The head joins a tile cutter's hand lever to its carriage and carries the scoring wheel and a breaker foot; 50,000 a year. From the pivot, along the rod towards the knob and square to it, the rod's axis lies 30.5 mm above, the wheel axle 10 mm along and 24 below, the foot's hinge 38 along and 16 below. The pivot is an 8 mm shoulder between lugs 12.6 mm apart. The rod is 11 mm thick with a knurled 10 mm tip, 10 mm long. The wheel, 15 x 1.5 mm, turns on a 6 mm shoulder and the foot's 4 mm tongue on a 7 mm one, both 10 mm long. A carriage roof 11 mm wide, 14 mm above the pivot and from 1.8 to 25.7 mm behind it, must stop the rod at 8.5 and 47.5 degrees above level. The knob, 285 mm along, takes 150 N.

So many fixed points in one flat piece suit an A380 die casting, parted in its middle plane. The body is 9.8 mm thick, 0.2 mm less than the axle shoulders, so their nuts cannot squeeze the forks. A hub 12.5 mm wide runs between the lugs.

The rod's socket is 24 mm deep in an 18 mm boss: 11 mm wide for the first 15 mm, then 10 mm for the knurl. The wheel's slot is sawn to 1.65 mm, leaving 0.15 mm of side play. The foot's slot is cast with draft.

A tail reaches 25 mm behind the pivot, and its 6 mm land lies flat under the roof at 8.5 degrees. There 150 N puts 150 x 277 / 21 = 1,980 N on it. At 47.5 degrees a flat haunch stands against the roof's front edge. Pockets from one side leave a 5.5 mm web, which evens out the walls.

CAD program (FreeCAD, mm):

```python
"""Lever head. Origin on the pivot; it lies on its side, with the pockets underneath."""

import math

import FreeCAD as App
import Part
from FreeCAD import Vector

DRAFT = 1.5
CORE_DRAFT = 3
PIVOT_DROP = 15
ROOF_DROP = 1
SAW_D = 40
WHEEL_BORE = 6
WHEEL_T = 1.5
WHEEL_PLAY = 0.15  # in its fork, so that the thickest spare still spins
LEVER_ANGLE = 11.5
HEAD_FRONT, HEAD_BACK, HEAD_BOTTOM = -44, -17, -22
ROD_UP, BOSS_D, FORK_R = 30.5, 18, 6
WHEEL_AT, FOOT_AT = (-10, -24), (-38, -16)
EYE_R, HAUNCH_UP, HUB_D, HUB_L, HEAD_WEB = 7.5, 18, 13.5, 12.5, 5.5
TAIL_L, TAIL_LAND, TAIL_TIP, TAIL_RELIEF, TAIL_CORE_AT, TAIL_CORE_D = 25, 7, 4, 2, (8, 7), 5
WHEEL_SLOT, SAW_AT = WHEEL_T + WHEEL_PLAY, (-5, -34.5)
FOOT_SLOT, FOOT_SLOT_SIDE = 5.5, [(-45, -6), (-45, -23), (-24, -23), (-29, -16), (-29, -7)]
POCKET = [(-41, 18), (-41, -3), (-26, -3), (-26, -14), (-23, -18), (-11, -12), (-9, -6), (-9, 3), (-22, 12), (-22, 18)]
FOOT_HOLE = 7.2
AXLE_SHOULDER = 10  # ISO 7379, hardened and ground
PIVOT_BOLT_D = 8  # DIN 923
END_PLAY = 0.2
ROD_D = 11
ROD_SOCKET = 24
MOUTH_L = 15
KNURL_HOLE = 10
LIFT = (-3, 36)
HEAD_T = AXLE_SHOULDER - END_PLAY
LOWEST, HIGHEST = (LEVER_ANGLE + lift for lift in LIFT)


def turned(x, y, angle):
    """The point (x, y), turned about the pivot."""
    a = math.radians(angle)
    return (x * math.cos(a) - y * math.sin(a), x * math.sin(a) + y * math.cos(a))


ROOF_X = turned(HEAD_BACK, HAUNCH_UP, -HIGHEST)[0]


def rounding(before, corner, after, radius):
    """Start, middle and end of the arc that rounds a corner between two straight sides."""
    at = Vector(*corner)
    u = (Vector(*before) - at).normalize()
    v = (Vector(*after) - at).normalize()
    half = u.getAngle(v) / 2
    return [
        at + u * (radius / math.tan(half)),
        at + (u + v).normalize() * (radius / math.sin(half) - radius),
        at + v * (radius / math.tan(half)),
    ]


def blend(at, along, out, centre, round_r, radius):
    """Start, middle and end of the arc that leads from a straight side, open towards out, onto a round."""
    to_centre = centre - at
    reach = math.sqrt((round_r + radius) ** 2 - (radius - to_centre.dot(out)) ** 2)
    start = at + along * (to_centre.dot(along) - reach)
    middle = start + out * radius
    end = middle + (centre - middle) * (radius / (round_r + radius))
    return [start, middle + (start + end - middle * 2).normalize() * radius, end]


def closed(outline):
    """The wire through an outline of corners [point] and arcs [start, middle, end]."""
    edges = []
    for i, part in enumerate(outline):
        if len(part) == 3:
            edges.append(Part.Arc(*part).toShape())
        following = outline[(i + 1) % len(outline)][0]
        if part[-1].distanceToPoint(following) > 1e-5:
            edges.append(Part.LineSegment(part[-1], following).toShape())
    return Part.Wire(edges)


def drafted(outline, height, angle):
    """A counterclockwise outline in the XY plane, raised to a height and narrowing by the angle."""
    inset = height * math.tan(math.radians(angle))
    up = Vector(0, 0, height)
    upper = []
    for i, part in enumerate(outline):
        if len(part) == 1:
            at = part[0]
            u = (at - outline[i - 1][-1]).normalize()
            v = (outline[(i + 1) % len(outline)][0] - at).normalize()
            upper.append([at + Vector(0, 0, 1).cross(u + v) * (inset / (1 + u.dot(v))) + up])
        else:
            circle = Part.Circle(*part)
            centre = circle.Center
            convex = (part[1] - part[0]).cross(part[2] - part[1]).z > 0
            scale = 1 + (-inset if convex else inset) / circle.Radius
            upper.append([centre + (p - centre) * scale + up for p in part])
    return Part.makeLoft([closed(outline), closed(upper)], True, True)


def round_top(shape, radius):
    """The shape with the edges of its top face rounded."""
    top_face = max(shape.Faces, key=lambda face: face.CenterOfMass.z)
    return shape.makeFillet(radius, top_face.Edges)


def foot_slot():
    """The cast slot for the foot's tongue; its sloping root stops the foot short of the wheel."""
    depth = HEAD_BACK - HEAD_FRONT
    mouth = FOOT_SLOT / 2
    root = mouth - depth * math.tan(math.radians(DRAFT))
    section = [(HEAD_FRONT - 1, -mouth), (HEAD_BACK - 1, -root), (HEAD_BACK - 1, root), (HEAD_FRONT - 1, mouth)]
    wedge = Part.Face(Part.makePolygon([Vector(x, 0, z) for x, z in section + section[:1]]))
    wedge = wedge.extrude(Vector(0, -ROD_UP, 0))
    slot = Part.Face(Part.makePolygon([Vector(x, y, -FOOT_SLOT) for x, y in FOOT_SLOT_SIDE + FOOT_SLOT_SIDE[:1]]))
    slot = slot.extrude(Vector(0, 0, 2 * FOOT_SLOT)).common(wedge)
    edges = [e for e in slot.Edges if e.CenterOfMass.x > HEAD_FRONT and e.CenterOfMass.y > HEAD_BOTTOM]
    return slot.makeFillet(0.6, edges)


top, roof = ROD_UP + BOSS_D, PIVOT_DROP - ROOF_DROP
# The tail lies flat under the carriage's roof when the lever is lowest, the haunch against its front when it is highest
under = math.atan2(roof - TAIL_TIP, TAIL_L) - math.acos(EYE_R / math.hypot(TAIL_L, roof - TAIL_TIP))
tail = [
    turned(x, y, LOWEST)
    for x, y in (
        (EYE_R * math.cos(under), EYE_R * math.sin(under)),  # where the underside touches the eye
        (TAIL_L, roof - TAIL_TIP),
        (TAIL_L, roof),
        (TAIL_L - TAIL_LAND, roof),
    )
]
throat = turned(ROOF_X, roof - TAIL_RELIEF, HIGHEST)
haunch = (HEAD_BACK, HAUNCH_UP)
throat_arc = rounding(tail[3], throat, haunch, 5)
haunch_arc = rounding(throat, haunch, (HEAD_BACK, top), 10)

# The neck's edge runs from the fork straight towards the pivot
pivot, wheel = Vector(0, 0, 0), Vector(*WHEEL_AT, 0)
neck = Vector(WHEEL_AT[0] + 1, HEAD_BOTTOM, 0).normalize()
neck_out = Vector(-neck.y, neck.x, 0)
fork_front = blend(Vector(HEAD_FRONT, HEAD_BOTTOM, 0), Vector(1, 0, 0), Vector(0, -1, 0), wheel, FORK_R, 2)
fork_back = blend(pivot, neck, neck_out, wheel, FORK_R, 2)[::-1]
eye_front = blend(pivot, neck * -1, neck_out, pivot, EYE_R, 8)
eye_end = Vector(*tail[0])

side = [
    [Vector(HEAD_FRONT, top, 0)],
    rounding((HEAD_FRONT, top), (HEAD_FRONT, HEAD_BOTTOM), fork_front[0], 5),
    fork_front,
    [fork_front[2], wheel - Vector(0, FORK_R, 0), fork_back[0]],
    fork_back,
    eye_front,
    [eye_front[2], (eye_front[2] + eye_end).normalize() * EYE_R, eye_end],
    rounding(tail[0], tail[1], tail[2], 2),
    rounding(tail[1], tail[2], tail[3], 1),
    [Vector(*tail[3])],
    throat_arc,
    haunch_arc,
    [Vector(HEAD_BACK, top, 0)],
]

head = drafted(side, BOSS_D / 2 + 1, 2)
head = head.fuse(head.mirror(Vector(0, 0, 0), Vector(0, 0, 1)))

# Flat sides, blended into the boss for the rod
boss = Vector(0, ROD_UP, 0)
upper_blend = blend(Vector(0, 0, HEAD_T / 2), Vector(0, 1, 0), Vector(0, 0, 1), boss, BOSS_D / 2, 5)
lower_blend = [Vector(p.x, p.y, -p.z) for p in reversed(upper_blend)]
end = Part.Face(
    closed(
        [
            [Vector(0, -2 * ROD_UP, -HEAD_T / 2)],
            [Vector(0, -2 * ROD_UP, HEAD_T / 2)],
            upper_blend,
            [upper_blend[2], boss + Vector(0, BOSS_D / 2, 0), lower_blend[0]],
            lower_blend,
        ]
    )
)
end.translate(Vector(HEAD_FRONT - 1, 0, 0))
head = head.common(end.extrude(Vector(2 * (-HEAD_FRONT + 1), 0, 0)))

# A hub that runs between the carriage's lugs, and two pockets that even out the walls
hub = Part.makeCone(HUB_D / 2, HUB_D / 2 - HUB_L / 2 * math.tan(math.radians(CORE_DRAFT)), HUB_L / 2)
hub = hub.fuse(hub.mirror(Vector(0, 0, 0), Vector(0, 0, 1)))
core_h = HEAD_T - HEAD_WEB
pocket = drafted(
    [rounding(POCKET[i - 1], POCKET[i], POCKET[(i + 1) % len(POCKET)], 2) for i in range(len(POCKET))],
    core_h,
    4,
)
pocket = round_top(pocket, 1)
pocket.translate(Vector(0, 0, -HEAD_T / 2))
tail_core = Part.makeCone(
    TAIL_CORE_D / 2,
    TAIL_CORE_D / 2 - core_h * math.tan(math.radians(4)),
    core_h,
    Vector(*TAIL_CORE_AT, -HEAD_T / 2),
)
tail_core = round_top(tail_core, 1)
head = head.fuse(hub).cut(pocket).cut(tail_core).cut(foot_slot())

for diameter, depth in ((KNURL_HOLE, ROD_SOCKET), (ROD_D, MOUTH_L)):
    head = head.cut(Part.makeCylinder(diameter / 2, depth, Vector(HEAD_FRONT, ROD_UP, 0), Vector(1, 0, 0)))
for at, diameter in (((0, 0), PIVOT_BOLT_D), (WHEEL_AT, WHEEL_BORE), (FOOT_AT, FOOT_HOLE)):
    head = head.cut(Part.makeCylinder(diameter / 2, 2 * BOSS_D, Vector(*at, -BOSS_D)))
head = head.cut(Part.makeCylinder(SAW_D / 2, WHEEL_SLOT, Vector(*SAW_AT, -WHEEL_SLOT / 2)))

result = head.removeSplitter()
Part.show(result)
```
